Fire hoses plug into a robot's two stainless feed pipes, and each pipe needs an end that takes the hose coupling. The pipe is 88.9 mm across with a 3.2 mm wall, passes a support plate 15 mm before its end, and has its twin 226 mm to one side; the coupling has a G3 male thread 15 mm long, a 104 mm shoulder and a 90 x 3 mm O-ring under it, and a G1/4 drain cock must empty the pipe at its lowest point. Water comes at up to 1.2 MPa, the coupling is dragged about by a charged hose, and 200 ends are used a year.

Pressure tries to push the coupling out with 1.2 x π/4 x 96² = 8.7 kN, counted out to the O-ring's seat, which a full G3 thread carries easily. The piece is a ring turned from 304, so that it welds to the pipe and doesn't rust at the thread.

Its outside is a plain 104 mm, equal to the coupling's shoulder. At the back, a 6 mm deep seat of 89.3 mm slips over the pipe and centres it for welding; 9 mm remain to the support plate. The bore then continues at 82.5 mm, the pipe's own, without a step in the flow.

The thread ends in a relief 16 mm in from the mouth, just past the coupling's tip. At the mouth the bore opens to 96 mm and holds the O-ring. The 10.7 mm wall beside the bore takes the G1/4 hole, which is turned downward when the ring is welded on.

The part in FreeCAD (millimetres):

```python
"""Inlet socket."""

import FreeCAD as App
import Part
from FreeCAD import Vector

G_QUARTER, G_THREE = (13.157, 1.337), (87.884, 2.309)  # ISO 228 pipe threads G1/4 and G3: diameter, pitch

PIPE_D = 88.9
PIPE_HOLE = PIPE_D + 0.4
edge = 0.5

# Corners (radius, z), up the outside and down the inside, with its square edges broken
corners = [
    (52 - edge, -6),
    (52, -6 + edge),
    (52, 36 - edge),
    (52 - edge, 36),
    (48, 36),
    (48, 33.6),
    (G_THREE[0] / 2 + edge, 33.6),
    (G_THREE[0] / 2, 33.6 - edge),
    (G_THREE[0] / 2, 20),
    (44.5, 20),
    (44.5, 16),
    (41.25 + edge, 16),
    (41.25, 16 - edge),
    (41.25, edge),
    (41.25 + edge, 0),
    (PIPE_HOLE / 2, 0),
    (PIPE_HOLE / 2, -6 + edge),
    (PIPE_HOLE / 2 + edge, -6),
]
points = [Vector(r, 0, z) for r, z in corners]
profile = Part.Face(Part.makePolygon(points + points[:1]))
piece = profile.revolve(Vector(0, 0, 0), Vector(0, 0, 1), 360)

# Threads are plain, at their major diameter
hole = Part.makeCylinder(G_QUARTER[0] / 2, 12 + 0.5, Vector(52 + 0.5, 0, 8), Vector(-1, 0, 0))

result = piece.cut(hole)
Part.show(result)
```
